Design the bracket that holds the upper end of a robot's front shock absorber clear of the moving parts behind it.

- Datum: axis of the front mounting screw, X rearward, Y up. Depths run outward from the side plate.
- Mounting: three M4 screws at (0, 0), (83, -42) and (97, 3), each through a spacer 8 mm across and 20 mm long.
- Shock pin: M4 thread at (27, -3). The shock's eye has its middle at a depth of 35 mm. A 6 mm spacer and half the pin's 8 mm shoulder lie between it and the bracket.
- Behind it, a lever of the next arm sweeps past at depths up to 18 mm.
- Load: 200 N at the eye, up and rearward.
- Mud and stones.
- Ten a year, half for each side of the robot.

The depths settle the thickness: 35 mm less the 20 mm spacers, the 6 mm spacer and half the shoulder leaves 5 mm. So this is a flat 5 mm plate, 2 mm clear of the lever that sweeps behind it. Being flat, it is turned over for the other side.

It is laser-cut from 6061, and the pin hole is tapped M4.

The outline is a band of 8 mm radius round the three screws. The pin falls inside that triangle, close to the front screw. The shock pushes 35 mm out from the side plate: 200 N x 35 mm = 7 N m. The screws span 68 mm along the push, so that adds only about 100 N to a screw, far below an M4's clamping force.

A four-sided window with R5 corners saves about 10 g behind the pin, and leaves about 11 mm of plate to the outer edge at the narrowest place.

The part in build123d (millimetres):

```python
"""Front bracket, as it lies on the left side: X rearward, Y up, Z outward.

The brief's datum, the front mounting screw, is at (157, 63) here, and z = 0 lies 20 mm out from the side plate.
"""

import math
from build123d import *

CLEAR = {3: 3.4, 4: 4.5, 5: 5.5, 6: 6.6, 8: 9.0, 10: 11.0}
FRONT_ANCHOR = (184, 60)
BRACKET_T = 5
BRACKET_SCREWS, BRACKET_R = [(157, 63), (240, 21), (254, 66)], 8
BRACKET_WINDOW = [(212, 62), (212, 42), (236, 28), (245, 62)]


def polar(r, angle, at=(0, 0)):
    return (at[0] + r * math.cos(math.radians(angle)), at[1] + r * math.sin(math.radians(angle)))


def heading(a, b):
    return math.degrees(math.atan2(b[1] - a[1], b[0] - a[0]))


def wrap(circles):
    """A band laid anticlockwise round (centre, radius) circles, on the far side of those with a negative radius: the heading of each straight run."""
    return [heading(a, b) - math.degrees(math.asin((rb - ra) / math.dist(a, b))) for (a, ra), (b, rb) in zip(circles, circles[1:] + circles[:1])]


def band(circles):
    """The outline of a band round (centre, radius) circles: straight runs and arcs."""
    runs = wrap(circles)
    with BuildSketch() as outline:
        with BuildLine():
            for k, (centre, r) in enumerate(circles):
                turn = (runs[k] - runs[k - 1]) % 360 if r > 0 else -((runs[k - 1] - runs[k]) % 360)
                after, r_after = circles[(k + 1) % len(circles)]
                ThreePointArc(*[polar(r, runs[k - 1] - 90 + turn * f, centre) for f in (0, 0.5, 1)])
                Line(polar(r, runs[k] - 90, centre), polar(r_after, runs[k] - 90, after))
        make_face()
    return outline.sketch


with BuildPart() as bracket:
    with BuildSketch():
        add(band([(p, BRACKET_R) for p in BRACKET_SCREWS]))
        with BuildSketch(mode=Mode.SUBTRACT) as window:
            Polygon(*BRACKET_WINDOW, align=None)
            fillet(window.vertices(), 5)
    extrude(amount=BRACKET_T)
    with Locations(*BRACKET_SCREWS):
        Hole(CLEAR[4] / 2)
    with Locations(FRONT_ANCHOR):
        Hole(2)

result = bracket.part
```
